A spring-applied holding brake needs the body that houses its coil and springs and also caps the motor's front bearing. Measure z from the bearing's outer ring, whose face runs from 66.5 to 80 mm diameter in an 80 mm bore. The housing's four pads lie at z = 1.8 on a 108 circle, three with M5 threads from 30° and one with a 4 mm dowel at 180°; the body must clamp the ring.

The armature, a steel ring 47 to 121, rests at z = 25.25 and is drawn 0.25 forward against 900 N. On the same 108 circle stand six springs from 0°, 9.5 across and 15.25 long when pressed, and three spacers from 90° with M5 screws. The coil, 69 to 92.3 across and 14.8 long, gives 700 ampere-turns when hot; its leads leave forward at radius 48, 105°. A 43 mm shaft turns inside, and the housing is 126 mm wide. Make 3,000 a year.

The body is first a magnetic path, so it is mild steel, S235, turned from a tube slug, with groove, pockets and holes milled. Zinc keeps rust off.

It is 121 mm across with a 47 mm bore, like the armature. The coil's groove runs from 68 to 94 mm and is 16 deep, which leaves a floor of 7 mm. A pull of 900 N needs about 1.7 mWb: 0.9 T in the inner pole's 1,900 mm² and 1.1 T in the floor's 1,500 mm², well below saturation.

A spigot of 79.95 mm centres the body in the bearing's bore. It is 2 mm long where the pads allow 1.8, so the screws clamp the ring. Inside it is relieved to 70 mm and touches the outer ring only.

The spring pockets are 10 mm wide and 15 deep, which gives the springs their 15.25 mm when the armature rests 0.25 off the poles. The dowel's hole lies under one of them. A 5 mm hole at the groove's edge lets the leads out.

CAD program (CadQuery, mm):

```python
"""Magnet body. Here z = 0 is the shoulder that faces the pads, 2 mm behind the bearing's outer ring; +Z points to the armature."""

import math
import cadquery as cq

LEAD_IN = 0.5
DOWEL_HOLE = 4.2
FRONT_BEARING = (35, 80, 21)  # 6307: 21000 hours at 3000 rpm with 1780 N on the shaft
FRONT_RELIEF_D = 70
BRAKE_D, BRAKE_L, BRAKE_BORE = 121, 23, 47
BRAKE_SPIGOT_L, BRAKE_SPIGOT_PLAY = 2, 0.05  # centres the magnet body in the bearing bore, and is the bearing's cap
GROOVE_ID, GROOVE_OD, GROOVE_DEPTH = 68, 94, 16
BRAKE_PCD = 108  # springs, spacers, screws and dowel
SPACER_ANGLE, BRAKE_SCREW_ANGLE, BRAKE_DOWEL_ANGLE = 90, 30, 180
BRAKE_LEAD_HOLE, BRAKE_LEAD_R, BRAKE_LEAD_ANGLE = 5, 48, 105
SPRINGS = 6
SPRING_POCKET = 10
SPRING_POCKET_DEPTH = 15
PITCH = {3: 0.5, 4: 0.7, 5: 0.8, 6: 1, 10: 1.5}
CLEAR = {3: 3.4, 4: 4.5, 5: 5.5, 6: 6.6}
DRILL_POINT = 118
SPACER_TAP = (5, 13)


def polar(radius, angle):
    return radius * math.cos(math.radians(angle)), radius * math.sin(math.radians(angle))


def circle_of(pcd, count, start=0):
    return [polar(pcd / 2, start + 360 * k / count) for k in range(count)]


def slope(length, angle):
    return length * math.tan(math.radians(angle))


BRAKE_SCREW_SPOTS = circle_of(BRAKE_PCD, 3, BRAKE_SCREW_ANGLE)
SPACER_SPOTS = circle_of(BRAKE_PCD, 3, SPACER_ANGLE)
SPRING_SPOTS = circle_of(BRAKE_PCD, SPRINGS)
BRAKE_DOWEL_SPOT = polar(BRAKE_PCD / 2, BRAKE_DOWEL_ANGLE)


def turned(points):
    """A turned form, from points (radius, z)."""
    return cq.Workplane("XZ").polyline(points).close().revolve(360, (0, 0), (0, 1))


def drill_depth(size, depth):
    return depth + 2 * PITCH[size]


def drill_point(diameter):
    return slope(diameter / 2, 90 - DRILL_POINT / 2)


def tapped_hole(size, depth):
    """A chamfered hole down from z = 0: the thread, and under it the tap drill with its point."""
    r, core, floor = size / 2, (size - PITCH[size]) / 2, drill_depth(size, depth)
    mouth = [(0, 0), (r + 0.1 * size, 0), (r, -0.1 * size), (r, -depth)]
    under = [(core, -depth), (core, -floor), (0, -floor - drill_point(2 * core))]
    return turned(mouth + under)


BRAKE_SPIGOT_R = (FRONT_BEARING[1] - BRAKE_SPIGOT_PLAY) / 2
MAGNET_BODY_BACK = [(BRAKE_SPIGOT_R - LEAD_IN, -BRAKE_SPIGOT_L), (BRAKE_SPIGOT_R, LEAD_IN - BRAKE_SPIGOT_L), (BRAKE_SPIGOT_R, 0), (BRAKE_D / 2 - LEAD_IN, 0), (BRAKE_D / 2, LEAD_IN)]
GROOVE_FLOOR = BRAKE_L - GROOVE_DEPTH
BRAKE_LEAD_SPOT = polar(BRAKE_LEAD_R, BRAKE_LEAD_ANGLE)

GROOVE = [(GROOVE_OD / 2, BRAKE_L), (GROOVE_OD / 2, GROOVE_FLOOR), (GROOVE_ID / 2, GROOVE_FLOOR), (GROOVE_ID / 2, BRAKE_L)]
BORE = [(BRAKE_BORE / 2, BRAKE_L), (BRAKE_BORE / 2, 0), (FRONT_RELIEF_D / 2, 0), (FRONT_RELIEF_D / 2, -BRAKE_SPIGOT_L)]

body = turned([*MAGNET_BODY_BACK, (BRAKE_D / 2, BRAKE_L - LEAD_IN), (BRAKE_D / 2 - LEAD_IN, BRAKE_L), *GROOVE, *BORE])

spacer_holes = cq.Workplane("XY")
for x, y in SPACER_SPOTS:
    spacer_holes = spacer_holes.add(tapped_hole(*SPACER_TAP).translate((x, y, BRAKE_L)))
for hole in spacer_holes.vals():
    body = body.cut(cq.Workplane(obj=hole))

result = (
    body.copyWorkplane(cq.Workplane("XY", origin=(0, 0, BRAKE_L)))
    .pushPoints(SPRING_SPOTS)
    .hole(SPRING_POCKET, SPRING_POCKET_DEPTH)
    .pushPoints(BRAKE_SCREW_SPOTS)
    .hole(CLEAR[5])
    .pushPoints([BRAKE_LEAD_SPOT])
    .hole(BRAKE_LEAD_HOLE)
    .pushPoints([BRAKE_DOWEL_SPOT])  # under a spring
    .hole(DOWEL_HOLE)
)
```
